One half of a clamp that holds a handlebar on a manipulator's arm.

- Datum: the arm's axis. The clamp splits in the vertical plane through it.
- Arm: painted steel tube, 60.3 mm in diameter.
- The other half brings four M8 screws across the split, at ±17 mm along the arm and ±38 mm in height. They reach 14 mm into this half.
- On top stands the handle's 25 mm stem, its axis 18 mm to this half's side of the split.
- The operator pushes with up to 250 N on the bar, 139 mm above the arm's axis. The clamp must not slip round the arm.
- Its place along the arm is adjusted to the user.
- 30 a year, indoors.

Adjustment and a painted tube rule out welding to the arm, so grip has to come from the screws. The push gives 250 × 0.139 = 35 N m. At a friction of 0.15 on a 60.3 mm tube, that takes 3.9 kN of clamping in all, about 1 kN per M8 screw. There is ample reserve.

The half is sawn from S235 flat bar, 92 × 55 × 35 mm, and its half bore is milled to the tube's diameter. The face stops 0.5 mm short of the split, so the screws close on the tube and not on the other half.

A height of 92 mm leaves about 4 mm of steel on each side of the screw threads, toward the bore and toward the outside. The threads are 20 mm deep and blind, so the outer face stays plain.

The thickness suits the stem: at 18 mm from the split, it has 5 mm of flat on either side for its weld.

The part in build123d (millimetres):

```python
"""Clamp base."""

import math
from build123d import *

ARM_D = 60.3
SPLIT_W = 35.5
SPLIT_H = 92
SPLIT_L = 55
SPLIT_GAP = 1
SPLIT_BOLTS = [(y, z) for y in (-17, 17) for z in (-38, 38)]
G18, G14, G12 = 9.73, 13.16, 20.96  # ISO 228 ports
PITCH = {4: 0.7, 5: 0.8, 6: 1, 8: 1.25, 10: 1.5, 12: 1.75, 16: 2, 20: 2.5, G18: 0.907, G14: 1.337, G12: 1.814}
CORE = {4: 3.3, 5: 4.2, 6: 5, 8: 6.8, 10: 8.5, 12: 10.2, 16: 14, 20: 17.5, G18: 8.8, G14: 11.8, G12: 19.1}
DRILL_POINT = 118
X = Vector(1, 0, 0)
Y = Vector(0, 1, 0)
DOWN = (Align.CENTER, Align.CENTER, Align.MAX)


def outline(points):
    """A sketch through corners (u, v), or (u, v, radius) where one is rounded."""
    ends, edges = [], []
    for before, corner, after in zip([points[-1], *points], points, [*points[1:], points[0]]):
        p = Vector(*corner[:2])
        a, b = (Vector(*before[:2]) - p).normalized(), (Vector(*after[:2]) - p).normalized()
        radius, half = (corner[2] if len(corner) > 2 else 0), math.radians(a.get_angle(b)) / 2
        ends.append((p + a * radius / math.tan(half), p + b * radius / math.tan(half)))
        if radius:
            edges.append(Edge.make_three_point_arc(ends[-1][0], p + (a + b).normalized() * (radius / math.sin(half) - radius), ends[-1][1]))
    edges += [Edge.make_line(a[1], b[0]) for a, b in zip(ends, [*ends[1:], ends[0]]) if (a[1] - b[0]).length > 1e-6]
    return Face(Wire.combine(edges)[0])


def frame(u0, u1, v0, v1, radius=0):
    return outline([(u0, v0, radius), (u1, v0, radius), (u1, v1, radius), (u0, v1, radius)])


def along_y(sketch, y0, y1, mode=Mode.ADD):
    """Extrudes a sketch in (x, z) from y0 to y1."""
    extrude(Plane.XZ.offset(-y0) * sketch, y1 - y0, dir=Y, mode=mode)


def aim(point, way):
    """A place at a point, with -z along way."""
    return Plane(point, z_dir=-Vector(way)).location


def stub(points, way, d, length, mode=Mode.ADD):
    with Locations(*[aim(p, way) for p in points]):
        Cylinder(d / 2, length, align=DOWN, mode=mode)


def drill(points, way, d, depth, blind=False):
    stub(points, way, d, depth, Mode.SUBTRACT)
    if blind:
        with Locations(*[aim(Vector(p) + way * depth, way) for p in points]):
            Cone(0, d / 2, d / 2 / math.tan(math.radians(DRILL_POINT / 2)), align=DOWN, mode=Mode.SUBTRACT)


def tap(points, way, d, depth, blind=False, core=None):
    """A thread at its major diameter; a blind one is drilled three pitches deeper."""
    drill(points, way, d, depth)
    if blind:
        drill(points, way, core or CORE[d], depth + math.ceil(3 * PITCH[d]), blind=True)


def at_x(x, points):
    return [(x, u, v) for u, v in points]


def clamp_half():
    with BuildPart() as half:
        along_y(frame(SPLIT_GAP / 2, SPLIT_W, -SPLIT_H / 2, SPLIT_H / 2), -SPLIT_L / 2, SPLIT_L / 2)
        drill([(0, -SPLIT_L / 2, 0)], Y, ARM_D, SPLIT_L)
    return half.part


with BuildPart() as base:
    add(clamp_half())
    tap(at_x(SPLIT_GAP / 2, SPLIT_BOLTS), X, 8, 20, blind=True)

result = base.part
```
